- Job: the fixed half of the end stop at a robot's shoulder. Two buffers swing with the arm and hit it only in a runaway.
- Datum: the shoulder axis and the outer face of the reducer's flange; angles run counter-clockwise from x.
- Reducer: flange 183 mm across, body 150 mm, standing 19 mm proud of the flange. Sixteen M8 screws on a 168 mm circle, the first at 11.25°, hold reducer and ring together.
- Buffers: caps of 50 mm on both sides of a block. Their centres run 122 mm from the axis along the block's centreline, their faces 80 mm to either side of it. Their middle is 3 mm above the flange.
- At the ends of travel the centreline stands at −33°, the clockwise cap touching, and at 183°, the other cap touching.
- The arm's hub turns 22 mm above the flange; screw heads are 8 mm high.
- Blow: up to 40 kN, 334 J.
- 120 a year, in spatter and dust.

Both contact faces can belong to one broad ear, as the angle between the two end positions is free of the arm. It spans about 77° at the caps, so the blow runs into a wide root. Each flank is a flat from 97 to 147 mm along the block's centreline, flat against the cap.

I choose S355, laser-cut, 10 mm thick. The push of 40 kN then presses with about 87 MPa on the flank, less its rounded corners. Heads of 8 mm on top leave 4 mm under the hub.

The ring is 189 mm across and slips over the reducer's body with 0.5 mm play. It needs no screws of its own. The torque of 4.9 kN m puts 3.6 kN across each of the sixteen, and the push itself 2.5 more. Where the ear leaves the rim, a 30 mm radius keeps the corners from tearing. The part is blackened, and inspected after a runaway.

The model, in build123d:

```python
"""J2 stop ring. One broad ear, whose flanks meet the two buffers squarely."""

import math
from types import SimpleNamespace as Sizes
from build123d import *

LIMITS = Sizes(j1=(-165, 165), j2=(-75, 135), j3=(-170, 83), j4=(-180, 180), j5=(-130, 130), j6=(-360, 360), station=(-180, 180))
CLEAR = {3: 3.4, 4: 4.5, 5: 5.5, 6: 6.6, 8: 9, 10: 11, 12: 13.5, 16: 18}
OVERRUN = 3  # every stop meets so many degrees past its axis's range
STOP_RING = Sizes(rim=3, play=0.5, corner=3)  # under the case screws of J2 and J3


def ring(pcd, count, between=False):
    """Points on a bolt circle; between turns it by half a step."""
    return [(pcd / 2 * math.cos(a), pcd / 2 * math.sin(a)) for k in range(count) for a in [(k + between / 2) * math.tau / count]]


def corners(width, height):
    return [(i * width / 2, j * height / 2) for i in (-1, 1) for j in (-1, 1)]


SERVO_130 = Sizes(frame=130, flange=13, pilot=110, spigot=6, pcd=145, m=8, length=215, shaft=22, reach=55, key=8)
CYCLOID_60N = Sizes(od=183, flange=22, pcd=168, n=16, m=8, body=150, back=24, front=41, out=130, face=47, out_pcd=100, out_n=12, out_m=10, out_deep=20, pin=Sizes(d=8, length=20, pcd=112), shaft=36, bore=0, tail=[(36, -45)], in_pcd=0, motor=SERVO_130, ratio=121)
J2_STOP = Sizes(unit=CYCLOID_60N, thick=10, ear=30, root=30, r=122, at=15, turns=[90 - a for a in LIMITS.j2[::-1]])  # where the block stands on the arm, and how far the arm turns on the ring
STOP_BLOCK = Sizes(length=60, width=50, height=50, screws=corners(36, 30), m=8, sink=11)  # lies in a pocket of the arm, whose walls take the blow
BUFFER = Sizes(d=50, length=50, plate=4, cap=8, m=10, stud=16, z=33)  # stops the stretched arm with its payload at full speed
ADD = Mode.ADD
CUT = Mode.SUBTRACT
XY, MIDDLE = Plane.XY, [(0, 0)]


def spots(plane, points):
    return [plane.location * Pos(x, y) for x, y in points]


def rod(plane, d, z0, z1, points=MIDDLE, mode=ADD):
    with Locations(*spots(plane.offset((z0 + z1) / 2), points)):
        Cylinder(d / 2, abs(z1 - z0), mode=mode)


def outline(points, radius=0):
    with BuildSketch(mode=Mode.PRIVATE) as shape:
        area = sum(a[0] * b[1] - b[0] * a[1] for a, b in zip(points, points[1:] + points[:1]))
        Polygon(*(points if area > 0 else points[::-1]), align=None)
        if radius:
            fillet(shape.vertices(), radius)
    return shape.sketch.face()


def prism(shape, z0, z1, plane=XY, mode=ADD, taper=0):
    """An outline at z0, drawn to z1."""
    face = plane.offset(z0) * (shape if (shape.normal_at().Z > 0) == (z1 > z0) else -shape)
    extrude(face, abs(z1 - z0), taper=taper, mode=mode)


def stop_ring(s, ear):
    """It lies on the reducer's flange; the lower arm's stop swings round from one flank of its ear to the other."""
    u, g = s.unit, STOP_RING
    rim = u.od / 2 + g.rim
    with BuildPart() as stop:
        rod(XY, 2 * rim, 0, s.thick)
        prism(outline(ear, g.corner), 0, s.thick)
        fillet(stop.edges().filter_by(Axis.Z).filter_by(lambda edge: edge.is_interior and abs(math.hypot(edge.center().X, edge.center().Y) - rim) < 0.01), s.root)
        rod(XY, u.body + g.play, 0, s.thick, mode=CUT)
        rod(XY, CLEAR[u.m], 0, s.thick, ring(u.pcd, u.n, True), CUT)
    return stop.part


s, cap = J2_STOP, STOP_BLOCK.length / 2 + BUFFER.length
tip = s.r + BUFFER.d / 2
flank = [(s.r - BUFFER.d / 2, cap), (tip, cap), (tip, cap + s.ear)]
front, back = ([tuple(Vector(x, way * y).rotate(Axis.Z, s.at + turn + way * OVERRUN))[:2] for x, y in flank] for way, turn in zip((-1, 1), s.turns))

result = stop_ring(s, [(0, 0), *front, *back[::-1]])
```
